The load of an unmanned vehicle, 1,000 kg, stands well spread on a removable floor over its traction battery. The floor closes an opening 700 mm wide and 1,300 mm long in a 10 mm aluminium deck, and rests on the deck's top face. The battery is 1,200 mm long and centred under the opening; its top is 8 mm below that face and must never be touched, even at 3 g. Upright guards leave 784 mm between them, centred on the opening, and a cable slot begins 45 mm beyond its front edge. Two people must be able to lift the floor out through the stern door. One per vehicle, twelve a year.

Stiffness sets the thickness here. A strip across the 700 mm span, with the load spread over the opening, sags 1.7 mm in 15 mm aluminium, so 5.1 mm at 3 g, inside the 8 mm gap. At 12 mm thick it would be 10 mm and touch the battery. Ribs underneath would use up the same gap, so the panel is one flat plate of 5052-H32, laser-cut, 776 × 1,360 mm. It overlaps the deck by 38 mm at the sides, which fits between the guards, and by 30 mm at the ends, short of the cable slot. Eight M8 screws along the sides hold it down. It weighs about 42 kg, so there is a 110 × 30 mm hand hole near each end, one for each person. At 520 mm from the panel's middle these holes couldn't be gripped: they would be over the battery, whose top is only 8 mm under the panel, where fingers need about 20 mm. So both are 615 mm from the middle, where fingers reach down past the battery's end and have 20 mm of panel to hook under before the deck begins.

The model, in build123d:

```python
"""Cargo panel."""

from build123d import *

BATTERY_Y = 730
HATCH_PANEL = (776, 1360)
HATCH_PANEL_T = 15
HATCH_SCREWS = [(x, BATTERY_Y + y) for x in (-370, 370) for y in (-600, -200, 200, 600)]
CLEAR = {3: 3.4, 4: 4.5, 5: 5.5, 6: 6.6, 8: 9, 10: 11, 12: 13.5, 16: 17.5, 20: 22}  # ISO 273


def holes(diameter, points):
    """Round holes in the open sketch."""
    with Locations(*points):
        Circle(diameter / 2, mode=Mode.SUBTRACT)


with BuildPart() as panel:
    with BuildSketch():
        RectangleRounded(*HATCH_PANEL, 15)
        holes(CLEAR[8], [(x, y - BATTERY_Y) for x, y in HATCH_SCREWS])
        with Locations((0, 615), (0, -615)):
            SlotOverall(110, 30, mode=Mode.SUBTRACT)  # hand holes, past the battery's ends
    extrude(amount=HATCH_PANEL_T)

result = panel.part
```
